- Clamps a fixed wheel axle up into a slot in an aluminium leg, so that motor torque can't turn it: 12 N·m at peak.
- The axle has a level lower flat 7.6 mm wide. It stands 0.5 mm proud of the leg's end face.
- The leg's end is 25.4 mm across the robot and 48 mm along it, with M6 threads 16 mm ahead of the axle's centre and 16 mm behind it.
- Each screw is tightened to 5 kN.
- Room: a turning wheel face lies 16 mm outboard of the leg's middle; the floor is 77 mm below.
- It hangs under the robot, over wet floors.
- 2,000 a year.

All the clamp force has to reach the axle, so the cap must bridge 32 mm between its screws and stay nearly straight.

A flat bar does that: S355, 9.53 mm thick, 24 x 52 mm. Each 5 kN screw bends it with about 70 N·m at the middle. Over 24 x 9.53² / 6 = 363 mm³ that is some 195 MPa, a little over half of yield. It bows by one or two hundredths of a millimetre, so the 0.5 mm gap to the leg stays open.

The grip is ample. 10 kN on a flat 7.6 mm wide resists 10,000 x 3.8 mm = 38 N·m before the axle can rock, against 12 N·m.

The outline is laser-cut and the two 6.6 mm holes are drilled. At 24 mm the cap stays inside the leg's width, clear of the wheel. Corners are rounded to 3 mm, and zinc keeps off the wet.

The part in CadQuery (millimetres):

```python
"""Axle cap."""

import cadquery as cq

CLEAR = {3: 3.4, 4: 4.5, 5: 5.5, 6: 6.6, 10: 10.5}
CARRIER = (25.4, 120, 43.2)
LEG_WIDTH = 48
CAP_SCREW_Y = 16
CAP_T = 9.53


result = (
    cq.Workplane("XY")
    .box(CARRIER[0] - 1.4, LEG_WIDTH + 4, CAP_T, centered=(True, True, False))
    .translate((0, 0, -CAP_T))
    .edges("|Z")
    .fillet(3)
    .faces(">Z")
    .workplane(origin=(0, 0, 0))
    .pushPoints([(0, CAP_SCREW_Y), (0, -CAP_SCREW_Y)])
    .hole(CLEAR[6])
)
```
